A toothed belt, 6 mm wide, leaves a large pulley and has to be squeezed together before it enters a helicopter's tail boom. One roller on each side presses on the belt's smooth back.

Datum is the roller's upright axis at the belt's mid-height. The belt's back runs 6 mm from that axis and turns through 39 degrees there, at 6.8 m/s. Belt pull may reach 100 N. The axle is an M3 screw with a 5.5 mm head, standing on a bracket whose top lies 5 mm below the datum. Round the screw, a spacer 4.5 mm across and 2 mm high stands on the bracket. An edge of the chassis stands 8 mm aft of the axis. Grit and oil get in, and the belt must not climb off. That makes 3,000 rollers a year.

At 6.8 m/s a 12 mm roller turns at about 10,900 rpm, so it needs ball bearings rather than a plain bore. It is turned from 6061.

The force on the axle is 2 x 100 x sin 19.5 = 67 N. Two 3 x 7 x 3 bearings share it, side by side and bonded in a 7.02 mm bore that runs right through. That leaves a 2.5 mm wall under the belt.

The track is 6.8 mm wide for the 6 mm belt. Flanges 14.2 mm across stand 1.1 mm above it to keep the belt on, and still clear the chassis edge by 0.9 mm. The roller is 8.8 mm long, so its foot runs 0.6 mm above the bracket. The bearings fill only the middle 6 mm: the lower one's inner ring stands on the spacer, 3 mm below the datum, and the screw's head sinks partly into the bore above them.

The model, in build123d:

```python
"""Belt roller."""

from collections import namedtuple
from build123d import *

LEAD = 0.3  # chamfer of turned edges and of seats
PITCH = {2: 0.4, 2.5: 0.45, 3: 0.5, 4: 0.7, 5: 0.8, 7: 0.5}
Round = namedtuple("Round", "outside inside", defaults=[()])  # (diameter, z) corners, z rising; a third number is the radius of an arc that ends there, negative in a fillet


def frame_at(at, way, x_way=None):
    """The place whose z axis points along way."""
    return Plane(origin=Vector(at), z_dir=Vector(way), x_dir=x_way).location


def tap_drill_depth(hole):
    return hole.depth + 3 * PITCH[hole.d]


def hole_tool(hole):
    """What a drilled, reamed or tapped hole takes away."""
    r, depth = hole.d / 2, hole.depth
    if hole.through or hole.kind in ("flat", "ream"):
        foot = [(r, depth), (0, depth)]
    elif hole.kind == "tap":
        core, deep = r - PITCH[hole.d] / 2, tap_drill_depth(hole)
        foot = [(r, depth), (core, depth), (core, deep), (0, deep + 0.6 * core)]
    else:
        foot = [(r, depth), (0, depth + 0.6 * r)]
    mouth = [(r + LEAD, 0), (r, LEAD)] if hole.kind == "ream" else [(r, 0)]
    outline = Wire.make_polygon([(u, 0, v) for u, v in [(0, 0), *mouth, *foot]])
    return frame_at(hole.at, hole.way) * Solid.revolve(Face(outline), 360, Axis.Z)


def drill(holes):
    if holes:
        add([hole_tool(hole) for hole in holes], mode=Mode.SUBTRACT)


def chamfered(shape):
    """The outside and the bore of a turned piece, with its square edges and the mouths of its bore chamfered."""
    low, high = shape.outside[0][1], shape.outside[-1][1]
    bore = list(shape.inside) or [(0, low), (0, high)]
    ring = [(p, 0) for p in shape.outside] + [(p, 1) for p in reversed(bore)]
    contours = ([], [])
    for k, (point, side) in enumerate(ring):
        before, here, after = (Vector(p[0] / 2, p[1]) for p in (ring[k - 1][0], point, ring[(k + 1) % len(ring)][0]))
        u, v = here - before, after - here
        if point[0] and len(point) == 2 and (not side or point[1] in (low, high)) and min(u.length, v.length) > 2.2 * LEAD and u.normalized().cross(v.normalized()).Z > 0.999:
            contours[side].extend((round(2 * p.X, 3), round(p.Y, 3)) for p in (here - u.normalized() * LEAD, here + v.normalized() * LEAD))
        else:
            contours[side].append(point)
    return contours[0], contours[1][::-1]


def turn(shape):
    """Revolves a turned piece about z."""
    outside, bore = chamfered(shape)
    ring = outside + bore[::-1]
    with BuildSketch(Plane.XZ) as half:
        with BuildLine():
            for start, end in zip(ring, ring[1:] + ring[:1]):
                a, b = (start[0] / 2, start[1]), (end[0] / 2, end[1])
                if len(end) == 3:
                    RadiusArc(a, b, -end[2])
                elif a != b:
                    Line(a, b)
        make_face()
    revolve(half.sketch, Axis.Z)


BEARINGS = {"683": (3, 7, 3), "684": (4, 9, 4), "685": (5, 11, 5), "686": (6, 13, 5), "688": (8, 16, 5), "6800": (10, 19, 5), "6900": (10, 22, 6),
            "6805": (25, 37, 7), "F683": (3, 7, 3), "MR126": (6, 12, 4), "MF117": (7, 11, 3)}  # bore, outside, width
BOND = 0.02
PIVOT_D = BEARINGS["683"][1] + BOND  # the seat of a metal lever's or a roller's two bearings
ROLLER_D = 12
ROLLER = Round([(14.2, -4.4), (14.2, -3.4), (ROLLER_D, -3.4), (ROLLER_D, 3.4), (14.2, 3.4), (14.2, 4.4)], [(PIVOT_D, -4.4), (PIVOT_D, 4.4)])
shape = ROLLER
holes = ()

with BuildPart() as piece:
    turn(shape)
    drill(holes)

result = piece.part
```
